- Last-resort stop for a robot's base axis. It hangs from the turning turret and meets a fixed peg if control is lost.
- Datum: underside of the turret, on a line 122.5 mm from the base axis.
- Socket: 36 H7, through 40 mm of turret. Two M5 threads in the top face lie on a 46 mm circle.
- Peg: 16 mm, hardened. Its top is 51 mm below the datum and its boss 66 mm below.
- Below the datum there is free room only between radii 111 and 135 mm from the base axis. Above, a motor's side is 36 mm from the pin's axis.
- A polyurethane sleeve, 17.5 × 22 mm and 30 mm long, takes the contact.
- The drive pushes with 930 N m at most. A full-speed overrun may bend the pin, which must then come out from above.
- 300 a year, plus spares.

The drive's push is 930 / 0.1225 = 7.6 kN. The pin reaches 63 mm down, so it overlaps the peg by 12 mm and clears the boss by 3 mm. The load then acts 57 mm below the turret.

Only 24 mm is free between the neighbours, which limits the sleeve to 22 mm. The shank is 20 mm, stepped to 18 mm under the sleeve. At the shank's top, 55.5 mm from the load, the stress is 7,600 × 55.5 / 785 = 537 MPa. Quenched and tempered 42CrMo4 carries that, and in an overrun it bends before it breaks.

The pin is turned in one piece and blackened. The 36 mm plug leaves 9 mm all round the steel tip for a bent pin to pass, or 7 mm with the sleeve on; whether that is enough needs a trial overrun. A 56 mm head, 6 mm thick, takes the two M5 screws, and an M8 thread in its middle takes a puller.

The model, in CadQuery:

```python
"""Stop pin. z = 0 is the turret's underside, and +z points down, so the head is at the -z end."""

import cadquery as cq

PITCH = {8: 1.25}
CLEARANCE = {5: 5.5}


def core_drill(thread):
    return round(thread - PITCH[thread] + 0.01, 1)


J1_PAD = 186
STOP_D = 20
STOP_TIP = 18
STOP_LENGTH = 63
BUFFER_LENGTH = 30
STOP_PLUG, STOP_HEAD, STOP_CIRCLE = 36, (56, 6), 46
DISC_UNDER = 146
STOP_SOCKET = J1_PAD - DISC_UNDER
SLIP = 0.04
CHAMFER = 1

STOP_TOP = -STOP_SOCKET - STOP_HEAD[1]
SHOULDER = STOP_LENGTH - BUFFER_LENGTH

# diameter, level; the salient corners are broken
contour = [
    (0, STOP_TOP),
    (STOP_HEAD[0] - 2 * CHAMFER, STOP_TOP),
    (STOP_HEAD[0], STOP_TOP + CHAMFER),
    (STOP_HEAD[0], -STOP_SOCKET - CHAMFER),
    (STOP_HEAD[0] - 2 * CHAMFER, -STOP_SOCKET),
    (STOP_PLUG - SLIP, -STOP_SOCKET),
    (STOP_PLUG - SLIP, -CHAMFER),
    (STOP_PLUG - SLIP - 2 * CHAMFER, 0),
    (STOP_D + 2, 0),
    (STOP_D + 2, 1.5 - CHAMFER),
    (STOP_D, 1.5),
    (STOP_D, SHOULDER - CHAMFER),
    (STOP_TIP, SHOULDER),
    (STOP_TIP, STOP_LENGTH - CHAMFER),
    (STOP_TIP - 2 * CHAMFER, STOP_LENGTH),
    (0, STOP_LENGTH),
]
pin = (
    cq.Workplane("XZ")
    .polyline([(d / 2, level) for d, level in contour])
    .close()
    .revolve(360, (0, 0, 0), (0, 1, 0))
)

# clearance holes for the M5 screws in the head
stop_holes = (
    cq.Workplane("XY", origin=(0, 0, STOP_TOP))
    .polarArray(STOP_CIRCLE / 2, 0, 360, 2)
    .circle(CLEARANCE[5] / 2)
    .extrude(STOP_HEAD[1])
)

# blind M8 thread for a puller
thread, depth = 8, 12
drill = core_drill(thread)
drilled_depth = depth + 3 * PITCH[thread]
stop_puller = (
    cq.Workplane("XZ", origin=(0, 0, STOP_TOP))
    .polyline([
        (0, 0),
        (thread / 2, 0),
        (thread / 2, depth),
        (drill / 2, depth),
        (drill / 2, drilled_depth),
        (0, drilled_depth + 0.3 * drill),
    ])
    .close()
    .revolve(360, (0, 0, 0), (0, 1, 0))
)

result = pin.cut(stop_holes).cut(stop_puller)
```
